The control panel of a laboratory stirrer needs a printed face that gives a clean, wipeable surface around its controls.

- Datum: middle of the panel's top edge, y up along the panel.
- It lies in a recess 1.5 mm deep: 71 mm wide at y −2, 69.2 mm at y −89, with a foot bowed down to y −94.5 and corners of 1.5 mm.
- A clear film, 0.2 mm thick, already covers the recess and seals the windows.
- To be seen through it: digits, 40.2 × 12.8 mm, at (0, −32.5); two 3 mm lamps at (−23, −53) and (−23, −63.5).
- Rocker switch at (−16.5, −79): its snap barbs need 20 mm of height and its body 13 mm of width; its flange is 15 × 21 mm.
- Knob at (14, −78), 26 mm across, above a fixed rim 10.2 mm across.
- Wiped with isopropyl alcohol. 3,000 a year.

PET takes print and stands up to alcohol. At 0.3 mm the sheet is thick enough to lie flat, and with the film it stays 1 mm below the panel's surface, where wiping can't catch its edge. It is self-adhesive and stuck to the film.

The outline follows the recess with a 0.3 mm gap all round, so it drops in without trimming. The digits get a window of 41 × 13.6 mm and the lamps 3.8 mm holes. These can be open, because the film beneath keeps drips out.

The switch opening is 13.4 × 20.2 mm: the barbs pass, and the flange still hides the edge. An 11 mm hole clears the rim under the knob.

A steel-rule die cuts all of it in one stroke. The narrowest web, about 2.5 mm, lies between the switch opening and the bowed foot.

The part in build123d (millimetres):

```python
"""Overlay."""

from build123d import *

PANEL_RIM = 2
PANEL_TOP_W, PANEL_FOOT_W, PANEL_SIDE_L, PANEL_L, OVERLAY_T = 71, 69.2, 89, 94.5, 0.3
DIGITS_AT, DIGITS_W, DIGITS_H = (0, -32.5), 40.2, 12.8
LAMPS = [(-23, -53), (-23, -63.5)]
SWITCH_AT = (-16.5, -79)
SWITCH_W = 13
SWITCH_H = 19.2
KNOB_AT = (14, -78)
DRIP_RIM_D = 10


def panel_outline(inset):
    top, foot = PANEL_TOP_W / 2 - inset, PANEL_FOOT_W / 2 - inset
    with BuildSketch() as outline:
        with BuildLine():
            Polyline((foot, inset - PANEL_SIDE_L), (top, -PANEL_RIM - inset), (-top, -PANEL_RIM - inset), (-foot, inset - PANEL_SIDE_L))
            ThreePointArc((-foot, inset - PANEL_SIDE_L), (0, inset - PANEL_L), (foot, inset - PANEL_SIDE_L))
        make_face()
        fillet(outline.vertices(), 1.5)
    return outline.sketch


def panel_windows():
    with BuildSketch() as windows:
        with Locations(DIGITS_AT):
            Rectangle(DIGITS_W + 0.8, DIGITS_H + 0.8)
        with Locations(*LAMPS):
            Circle(1.9)
    return windows.sketch


def film_outline():
    with BuildSketch() as outline:
        add(panel_outline(0.3))
        with Locations(SWITCH_AT):  # lets the switch's barbs pass
            Rectangle(SWITCH_W + 0.4, SWITCH_H + 1, mode=Mode.SUBTRACT)
        with Locations(KNOB_AT):
            Circle(DRIP_RIM_D / 2 + 0.5, mode=Mode.SUBTRACT)
    return outline.sketch


with BuildPart() as overlay:
    extrude(film_outline() - panel_windows(), OVERLAY_T)

result = overlay.part
```
